The front shell is the face, top and sides of a palm-sized talking dinosaur for dry rooms; it bears the character's arms and a 2 mm lanyard cord that may be tugged upward with 50 N. From the joint's middle (x right, y up, z to the user, mm) it meets a 56 square rear shell with 11.5 corners, 2 walls and a 0.95 x 1 lip, absent for 14.4 at top centre, and side tongues up to z 5.2 from y -14.2 to 3.4; a board at z 13.5 with 2 mm screws at (±20, ±20) and 1.6 peg holes at (-15.3, 20.3) and (15.3, -20.3); and a 34.4 square lens unit, front at z 18.95. It also serves 6 x 4.8 keys at z 13.5 (top x -10.2, 0, 10.2; left y 3.3), a microphone board (x 5.6 to 16.9, y 23.9 to 24.7, port x 12.6, z 6.4) and a 12.35 x 6.5 USB grip, right, y 10, z 10.7, with its 8.94 x 3.26 socket behind, mouth at x 25.4; 30,000 a year.

The tug on the cord and the openings on three sides shape this piece. It is injection moulded in ABS with 2 mm walls and 1.5° of draft on the skin, but 0.5° on the polished standing face, 32 mm wide. Three slides form the openings: one for the top keys and microphone hole, one for the left key, one for the USB port.

The loop stands at the joint, 2.3 mm thick, and its 3.5 x 4 mm hole runs front to rear, so it needs no slide. Two ribs under its feet reach 2.5 mm past the joint, beneath the rear shell's wall, which then helps to hold the rim down. The arms have flat backs at z = 5.3, where the parting steps forward to meet them.

Four 4.2 mm bosses with 1.6 mm pilot holes carry the board, and two pegs locate it. The window is 31.4 mm square, so its lip covers the lens unit's edge by 1.5 mm. Rails hold the microphone board with 0.2 mm at each side. The port opens 12.8 x 6.9 mm for the plug's grip.

The part in CadQuery (millimetres):

```python
"""Front shell."""

import math
import cadquery as cq

SIDE = 56
CORNER = 11.5
FRONT = 21.5  # seam to front face
REAR = 9.5  # seam to rear face
EDGE = 4  # rounding of the front and rear edges
DRAFT = 1.5  # of the textured skin
WALL = 2
RIB = 1.1
RIB_DRAFT = 0.5
LIP = 0.95
REBATE_H = 1.2
LEAD_IN = 0.3  # on lips, pockets, pegs and pilot holes
ROOT_R = 0.4  # at the foot of bosses and ribs
SOLE_W = 32  # the polished standing face, which has the least draft
SEAM_GAP = 0.1  # round the lip and the tongues
FRONT_FLOOR = FRONT - WALL
WINDOW, WINDOW_R = 31.4, 0.8
RECESS = 2.5
RECESS_SLOPE = 20
RECESS_ROUND = 2.8
SEAT = FRONT - RECESS
LOOP_BASE, LOOP_H, LOOP_R, LOOP_T = 10, 6.5, 3.4, 2.3
LOOP_HOLE_W, LOOP_HOLE_H, LOOP_HOLE_Y = 3.5, 4, 2.6
LOOP_ROUND, LOOP_BLEND = 0.5, 0.6
LOOP_SEAT = 14  # lip and rebate stop for this width, so that the wall under the loop is whole
LOOP_RIB_X, LOOP_HOOK = 4.7, 2.5  # a rib under each foot reaches past the seam, under the rear shell's wall
ARM_BACK = 5.3
ARM_OUTLINE = [(26.5, 3), (29.6, 0.6), (32.1, -2.8), (33, -6.6), (31.6, -10.9), (26.5, -12.8)]
ARM_CROWN, ARM_T, ARM_DOME_R = (25, -5.6), 3, 26  # where its domed front is thickest
ARM_ROUND, ARM_BLEND = 0.7, 1.2
JOG_TOP, JOG_BOTTOM, JOG_FLARE, JOG_R = 3.5, -14.3, 0.6, 1
KEY_W = 6
KEY_D = 4.8
KEY_R = 1.1
KEY_PITCH = 10.2
KEY_Z = 13.5
SIDE_KEY_Y = 3.3
KEY_GAP = 0.15
KEY_DRAFT = 1
KEY_FLANGE = 25.35  # its upper face
BEZEL_T = 0.2
LENS = 34.4
LENS_T = 1.5
TAPE_T = 0.1
SHELF_T, SEAT_GAP = 1, 0.05  # the ledge between lens and display; from the lens unit to the shell
LCD_GLASS_T = 0.9
LCD_LIGHT_T = 1.1
FRAME_R = 2.6
CUSHION_SET = 0.65
LENS_FACE = SEAT - SEAT_GAP - BEZEL_T
SHELF = LENS_FACE - LENS_T - TAPE_T
LCD_FACE = SHELF - SHELF_T
LCD_BACK = LCD_FACE - LCD_GLASS_T - LCD_LIGHT_T
BOARD_EDGE = 22.8
BOARD_T = 1.2
BOARD_FACE = LCD_BACK - CUSHION_SET
BOARD_BACK = BOARD_FACE - BOARD_T
SHELL_PEGS = [(-15.3, 20.3), (15.3, -20.3)]
PEG = 1.4
PEG_H = 1.8
PEG_POST = 2.4
USB_H = 3.26
USB_Y = 10
PORT_W, PORT_H, PORT_R = 12.8, 6.9, 1.5  # clears the USB Type-C plug's 12.35 x 6.5 grip
PORT_FLOOR, PORT_WALL, PORT_SLOT, PORT_RAMP = 25.5, 1, 9.3, 0.6
USB_Z = BOARD_BACK - USB_H / 2
MIC_X, MIC_Z, MIC_HOLE = 12.6, 6.4, 1.1
MIC_LEFT = 5.6
MIC_RIGHT = 16.9
MIC_BOARD_T = 0.8
MIC_PORT_IN = 1.8  # from the board's leading edge
MIC_BOARD_Y = 24.7  # its bare face, toward the wall
RAIL_LIP = 0.6
RAIL_T = 1
RAIL_GAP = 0.2
RAIL_END = 1.6
MIC_STOP = MIC_Z + MIC_PORT_IN
CASE_PITCH = 40
CASE_BOSS = 4.2
CASE_PILOT = 1.6
CASE_POST = 6.3
CASE_PILOT_SINK = 0.3
CASE_SCREWS = [(sx * CASE_PITCH / 2, sy * CASE_PITCH / 2) for sx in (-1, 1) for sy in (-1, 1)]


def slope(degrees):
    return math.tan(math.radians(degrees))


def inner_wall(z):
    """How far the inside of the wall lies from the middle, z from the seam."""
    return SIDE / 2 - WALL - abs(z) * slope(DRAFT)


def level(z):
    return cq.Workplane("XY", origin=(0, 0, z))


def rounded(width, height, radius):
    return cq.Sketch().rect(width, height).vertices().fillet(radius).reset()


def cones(places, z, low_r, high_r, height):
    cone = cq.Solid.makeCone(low_r, high_r, height)
    return level(z).pushPoints(places).eachpoint(lambda loc: cone.moved(loc), True, combine=True)


def posts(places, d, root, tip):
    """Drafted bosses or cored holes along Z, d across at the tip and wider at the root."""
    wide = d / 2 + abs(tip - root) * slope(RIB_DRAFT)
    radii = (wide, d / 2) if root < tip else (d / 2, wide)
    return cones(places, min(root, tip), *radii, abs(tip - root))


def pilots(places, d, mouth, floor):
    """Cored holes for thread-forming screws, d across at their middle, each with a lead-in."""
    holes = posts(places, d - abs(floor - mouth) * slope(RIB_DRAFT), mouth, floor)
    return holes.union(cones(places, mouth, d / 2 + LEAD_IN, d / 2 - LEAD_IN, 2 * LEAD_IN))


def pegs(places, root, tip):
    """Locating pegs for the main board's holes, each with a lead-in."""
    return posts(places, PEG, root, tip).faces("<Z").edges().chamfer(LEAD_IN)


def tub(inset, depth):
    """The skin from the seam to one face, or the room that lies inset inside it."""
    return (
        cq.Workplane("XY")
        .placeSketch(rounded(SIDE - 2 * inset, SIDE - 2 * inset, CORNER - inset))
        .extrude(math.copysign(abs(depth) - inset, depth), taper=DRAFT)
        .faces(">Z" if depth > 0 else "<Z")
        .edges()
        .fillet(EDGE - inset)
    )


def sole(depth):
    """The standing face from the seam to one edge."""
    end = depth - EDGE
    low = end * slope(RIB_DRAFT) - SIDE / 2
    return (
        cq.Workplane("YZ")
        .polyline([(-SIDE / 2, 0), (1 - SIDE / 2, 0), (1 - SIDE / 2, end + 1.5), (low, end)])
        .close()
        .extrude(SOLE_W / 2, both=True)
    )


def feet(shell, z):
    """Where bosses and ribs stand on a shell's floor."""
    level_faces = shell.faces("|Z").filter(lambda f: abs(f.Center().z - z) < 1e-3).vals()
    floor = max(level_faces, key=lambda f: f.Area())
    return [edge for wire in floor.innerWires() for edge in wire.Edges()]


def jog():
    """The seam's step toward both arms, as a bar across the body."""
    top, bottom, reach = JOG_TOP, JOG_BOTTOM, 3 * JOG_R
    corners = [(top + JOG_FLARE, 0), (top, ARM_BACK), (bottom, ARM_BACK), (bottom - JOG_FLARE, 0)]
    return (
        cq.Workplane("YZ", origin=(-SIDE, 0, 0))
        .polyline([(bottom - reach, 0), (bottom - reach, -1), (top + reach, -1), (top + reach, 0), *corners])
        .close()
        .extrude(2 * SIDE)
        .edges(cq.selectors.BoxSelector((-1, bottom - reach / 2, -0.5), (1, top + reach / 2, ARM_BACK + 1)))
        .fillet(JOG_R)
    )


def arm():
    """A drop-shaped flipper, flat behind, that swells toward its root."""
    dome = cq.Workplane("XZ", origin=(*ARM_CROWN, ARM_BACK + ARM_T - ARM_DOME_R)).sphere(ARM_DOME_R)
    return (
        level(ARM_BACK)
        .spline(ARM_OUTLINE)
        .close()
        .extrude(2 * ARM_T)
        .intersect(dome)
        .edges()
        .filter(lambda e: e.Center().z > ARM_BACK + 1 and e.Center().x > SIDE / 2)
        .fillet(ARM_ROUND)
    )


def loop():
    """Two leaning flanks and a round crown, with the lanyard hole."""
    base, centre = SIDE / 2, SIDE / 2 + LOOP_H - LOOP_R
    lean = math.atan2(LOOP_BASE / 2, centre - base) - math.asin(LOOP_R / math.hypot(LOOP_BASE / 2, centre - base))
    foot = LOOP_BASE / 2 + math.tan(lean)
    outline = (
        cq.Sketch()
        .polygon([(-foot, base - 1), (foot, base - 1), (0, base + LOOP_BASE / 2 / math.tan(lean)), (-foot, base - 1)])
        .vertices(">Y")
        .fillet(LOOP_R)
        .reset()
    )
    hole = (
        cq.Workplane("XY")
        .center(0, base + LOOP_HOLE_Y)
        .slot2D(LOOP_HOLE_H, LOOP_HOLE_W, 90)
        .extrude(LOOP_T, taper=-DRAFT)
    )
    return (
        cq.Workplane("XY")
        .placeSketch(outline)
        .extrude(LOOP_T, taper=DRAFT)
        .cut(hole)
        .faces(">Z")
        .edges()
        .filter(lambda e: e.Center().y > base)
        .fillet(LOOP_ROUND)
    )


def window():
    flare = RECESS * slope(RECESS_SLOPE)
    return (
        level(FRONT)
        .placeSketch(rounded(WINDOW + 2 * flare, WINDOW + 2 * flare, WINDOW_R + flare))
        .extrude(-RECESS, taper=RECESS_SLOPE)
    )


def side_core(plane, outline, start):
    """A drafted punch through the wall, outward along the plane's normal from start."""
    length = SIDE / 2 + 1 - start
    mouth = outline(length * slope(KEY_DRAFT)).moved(cq.Location(cq.Vector(0, 0, length)))
    return cq.Workplane(plane).workplane(offset=start).placeSketch(outline(0), mouth).loft()


KEY_PLANES = [cq.Plane((x, 0, KEY_Z), (1, 0, 0), (0, 1, 0)) for x in (-KEY_PITCH, 0, KEY_PITCH)] + [cq.Plane((0, SIDE_KEY_Y, KEY_Z), (0, 1, 0), (-1, 0, 0))]
MIC_PLANE = cq.Plane((MIC_X, 0, MIC_Z), (1, 0, 0), (0, 1, 0))
PORT_PLANE = cq.Plane((0, USB_Y, USB_Z), (0, 1, 0), (1, 0, 0))


def wall_openings():
    """Three top keys, the side key, the microphone's hole and the charging port."""

    def key(grow):
        gap = KEY_GAP + grow
        return rounded(KEY_W + 2 * gap, KEY_D + 2 * gap, KEY_R + gap)

    def mic(grow):
        return cq.Sketch().circle(MIC_HOLE / 2 + grow)

    def port(grow):
        return rounded(PORT_W + 2 * grow, PORT_H + 2 * grow, PORT_R + grow)

    return [*(side_core(plane, key, KEY_FLANGE) for plane in KEY_PLANES), side_core(MIC_PLANE, mic, KEY_FLANGE), side_core(PORT_PLANE, port, PORT_FLOOR)]


def front_fittings():
    """All that stands inside the front shell."""
    root = FRONT_FLOOR + 0.5
    rib_foot, rail_lip = BOARD_EDGE + RAIL_GAP, MIC_BOARD_Y - MIC_BOARD_T

    # rails for the microphone board, either side of the right key; the left one is a lip on the loop's rib
    rails = level(root)
    for left, right in ((LOOP_RIB_X, MIC_LEFT + RAIL_LIP + 0.1), (MIC_RIGHT - RAIL_LIP - 0.1, MIC_RIGHT + RAIL_GAP + RAIL_T + 0.1)):
        rails = rails.moveTo(left, rib_foot).rect(right - left, 2 * WALL + 1, centered=False)
    rails = rails.extrude(RAIL_END - root, taper=RIB_DRAFT)
    mic_board = (
        cq.Workplane("YZ", origin=(MIC_LEFT - RAIL_GAP, 0, 0))
        .polyline([(rail_lip - LEAD_IN, RAIL_END), (SIDE / 2 + 1, RAIL_END), (SIDE / 2 + 1, MIC_STOP), (rail_lip, MIC_STOP), (rail_lip, RAIL_END + 2 * LEAD_IN)])
        .close()
        .extrude(MIC_RIGHT - MIC_LEFT + 2 * RAIL_GAP)
    )
    part = rails.cut(mic_board)

    # ribs under the loop's feet
    part = part.union(
        level(root)
        .pushPoints([(-LOOP_RIB_X, rib_foot), (LOOP_RIB_X, rib_foot)])
        .rect(RIB + 0.3, 2 * WALL + 1, centered=(True, False))
        .extrude(-root - LOOP_HOOK, taper=RIB_DRAFT)
    )

    # floor of the charging port, slotted for the socket's nose
    port_end = USB_Z - PORT_H / 2 - PORT_WALL
    part = part.union(
        level(root)
        .moveTo(PORT_FLOOR - PORT_WALL - 0.1, USB_Y)
        .rect(2 * WALL, PORT_W + 2 * PORT_WALL + 0.3, centered=(False, True))
        .extrude(port_end - root, taper=RIB_DRAFT)
    )
    slot_top, slot_h = BOARD_BACK + 0.2, BOARD_BACK - port_end + 1
    wide = (PORT_SLOT + 0.4) / 2
    narrow = wide - slot_h * slope(1.5)
    part = part.cut(
        cq.Workplane("YZ", origin=(PORT_FLOOR, 0, 0))
        .polyline([(USB_Y - wide, slot_top - slot_h), (USB_Y + wide, slot_top - slot_h), (USB_Y + narrow, slot_top), (USB_Y - narrow, slot_top)])
        .close()
        .extrude(-WALL)
    )
    part = part.cut(  # a ramp leads the socket's nose in
        cq.Workplane("XZ", origin=(0, USB_Y, 0))
        .polyline([(PORT_FLOOR, port_end), (inner_wall(port_end), port_end), (PORT_FLOOR, port_end + PORT_RAMP)])
        .close()
        .extrude(PORT_SLOT / 2, both=True)
    )

    # the window's lip, which overlaps the lens unit's edge
    part = part.union(level(SEAT).placeSketch(rounded(LENS, LENS, FRAME_R)).extrude(root - SEAT))

    # corner bosses, each tied to the wall, and pegs for the main board
    part = part.union(
        level(root)
        .polarArray(CASE_PITCH / math.sqrt(2), 45, 360, 4)
        .rect(CASE_POST, RIB + 0.1, centered=(False, True))
        .extrude(BOARD_FACE - root, taper=RIB_DRAFT)
    )
    part = (
        part.union(posts(CASE_SCREWS, CASE_BOSS, root, BOARD_FACE))
        .union(posts(SHELL_PEGS, PEG_POST, root, BOARD_FACE))
        .union(pegs(SHELL_PEGS, BOARD_FACE, BOARD_FACE - PEG_H))
    )
    part = part.intersect(tub(WALL / 2, FRONT).union(tub(WALL + SEAM_GAP, -REAR)))
    return part.faces("<Z").edges("|X").chamfer(2 * LEAD_IN)


def rebate():
    """The step inside the front rim that takes the rear shell's lip."""
    inset = WALL - LIP - SEAM_GAP
    step = (
        cq.Workplane("XY")
        .placeSketch(rounded(SIDE - 2 * inset, SIDE - 2 * inset, CORNER - inset))
        .extrude(REBATE_H, taper=DRAFT)
    )
    lead_in = (  # lead-in for the parts that are lowered in from the rear
        level(REBATE_H)
        .placeSketch(rounded(SIDE - 2 * (WALL - LEAD_IN), SIDE - 2 * (WALL - LEAD_IN), CORNER - WALL + LEAD_IN))
        .extrude(3 * LEAD_IN, taper=30)
    )
    loop_seat = cq.Workplane("XY").box(LOOP_SEAT, SIDE, 4 * REBATE_H, centered=(True, False, True))
    return step.union(lead_in).cut(loop_seat)


def is_arm_root(edge):
    c = edge.Center()
    on_wall = abs(abs(c.x) - inner_wall(c.z) - WALL) < 0.01
    return on_wall and ARM_BACK + 0.1 < c.z < ARM_BACK + ARM_T and JOG_BOTTOM < c.y < JOG_TOP


def is_loop_root(edge):
    c = edge.Center()
    on_wall = abs(c.y - inner_wall(c.z) - WALL) < 0.01
    return on_wall and 0.1 < c.z < LOOP_T + 0.1 and abs(c.x) < LOOP_BASE


def make_front_shell():
    shell = tub(0, FRONT).union(arm()).union(arm().mirror("YZ")).union(loop()).union(sole(FRONT))
    shell = shell.edges().filter(is_arm_root).fillet(ARM_BLEND)
    shell = shell.edges().filter(is_loop_root).fillet(LOOP_BLEND)
    shell = shell.cut(tub(WALL, FRONT)).cut(rebate()).cut(jog())
    shell = shell.union(front_fittings())
    shell = shell.newObject(feet(shell, FRONT_FLOOR)).fillet(ROOT_R)
    shell = shell.cut(pilots(CASE_SCREWS, CASE_PILOT, BOARD_FACE, FRONT_FLOOR + CASE_PILOT_SINK))
    shell = shell.cut(window())
    shell = shell.newObject(shell.faces(">Z").val().innerWires()[0].Edges()).fillet(RECESS_ROUND)
    for opening in wall_openings():
        shell = shell.cut(opening)
    return shell


result = make_front_shell()
```
